Turning a knob raises a mower's cutting unit along a screw, and this nut rides on it.
- Screw: aluminium, trapezoidal 16 x 4 mm, 11.5 mm at its root. It turns but doesn't move along its axis. A rubber O-ring of 1.5 mm cord in a groove of the screw is squeezed to 1.2 mm in a 12.2 mm bore of the chassis, and brakes it.
- The nut sits in a plastic cap, its top level with the underside of the cap's plate, in a boss at most 28 mm across and 12 mm deep. It may neither turn in the cap nor be pushed out.
- Travel is 40 mm in ten turns. At the lowest setting only the last 10 mm of the screw is in the nut, and 2 mm of that is chamfer.
- It carries 8 N, and mustn't creep down when the machine shakes.
- Set by fingers, a few times a season, with little or no grease.
- One per mower, 30,000 a year.

A plastic thread would need an unscrewing core and would wear, so the nut is brass. It slides well on aluminium, and C360 cuts fast: the lathe bores, threads, grooves and knurls it from 22 mm bar in one chucking.

The cap is then moulded round it. A knurl, which isn't drawn, stops it turning, and a groove 2 mm wide and 1 mm deep fills with plastic and stops it sliding out.

At 11 mm long it has nearly three turns of thread, and two are still engaged at the lowest setting. The bore is 12 mm and the thread is cut to 16.5, which leaves 0.25 mm at both crests, so dirt and small errors don't bind it. The thread climbs 4 mm in 44, a slope of 0.09. Dry friction of about 0.15 is higher, so the weight can't turn the screw while the machine stands still. Shaking can rob the thread of that friction, and 8 N would then turn the screw with 8 x 4 / 6.28 = 5 N mm. The O-ring holds it: 6.1 mm from the axis, that takes 0.8 N of drag, and a ring of this size, squeezed by a fifth, gives several.

CAD program (build123d, mm):

```python
"""Height nut. Its foot is at z = 0, and its top, under the cap's plate, at z = 11; CUP_TOP and LEAD_Z are heights in the mower."""

import math
from build123d import *

DIAL_Z = (197.55, 199.75, 200.7, 203.4)
CUP_TOP = 168
LEAD_D = 16
LEAD = 4
LEAD_Z = (133, 186, 192, 194, DIAL_Z[2], 210.5)
NUT_D = 22
NUT_L = 11
LEAD_CREST, LEAD_TIP = 0.25, 1.4                # thread Tr16x4 7H/7e: play at the crests, and width of the roots, which leaves 0.14 at the flanks


def tan(degrees):
    return math.tan(math.radians(degrees))


def side(points):
    return [Vector(x, 0, z) for x, z in points]


def outline(points, z, r=0.0, grow=0.0):
    """An anticlockwise polygon at height z with corners of radius r (or their own, as a third number), grown by an even margin."""
    corners, ends = [Vector(p[0], p[1], z) for p in points], []
    for k, p in enumerate(corners):
        a, b = (p - corners[k - 1]).normalized(), (corners[(k + 1) % len(corners)] - p).normalized()
        turn, radius = math.atan2(a.cross(b).Z, a.dot(b)), points[k][2] if len(points[k]) > 2 else r
        out = (a + b).normalized().cross(Vector(0, 0, 1))
        p += out * (grow / math.cos(turn / 2))
        radius = max(radius + math.copysign(1, turn) * grow, 0.3) if radius else 0
        leg, bulge = radius * math.tan(abs(turn) / 2), math.copysign(radius, turn) * (1 / math.cos(turn / 2) - 1)
        ends.append((p - a * leg, p - out * bulge, p + b * leg))
    edges = []
    for (start, middle, end), following in zip(ends, ends[1:] + ends[:1]):
        edges += [Edge.make_three_point_arc(start, middle, end)] if (start - end).length > 1e-6 else []
        edges.append(Edge.make_line(end, following[0]))
    return Wire(edges)


def turned(profile):
    """A profile (r, z), or (r, z, corner radius), turned about Z."""
    return Solid.revolve(Plane.XZ * Face(outline(profile, 0)), 360, Axis.Z)


def groove(d, z, width, outside=30):
    return turned([(d / 2, z), (outside / 2, z), (outside / 2, z + width), (d / 2, z + width)])


NUT_GROOVE = (20, 4.5, 2)


def lead_grooves(root, way, starts):
    """Turns of the trapezoidal groove, which opens outward (way = 1) or inward from its root."""
    deep = LEAD / 2 + 2 * LEAD_CREST
    wide = LEAD_TIP / 2 + deep * tan(15)
    section = Face(Wire.make_polygon(side([(root, -LEAD_TIP / 2), (root + way * deep, -wide), (root + way * deep, wide), (root, LEAD_TIP / 2)])))
    turn = Solid.sweep(section, Edge.make_helix(LEAD, LEAD, root), is_frenet=True)
    return [Pos(0, 0, z) * turn for z in starts]


first = (LEAD_Z[0] + LEAD // 2 - CUP_TOP + NUT_L) % LEAD - LEAD
with BuildPart() as nut:
    Cylinder(NUT_D / 2, NUT_L, align=(Align.CENTER, Align.CENTER, Align.MIN))
    add(groove(*NUT_GROOVE), mode=Mode.SUBTRACT)
    Hole((LEAD_D - LEAD) / 2)
    for turn in lead_grooves(LEAD_D / 2 + LEAD_CREST, -1, range(first - LEAD, NUT_L + LEAD // 2, LEAD)):
        add(turn, mode=Mode.SUBTRACT, clean=False)

result = nut.part
```
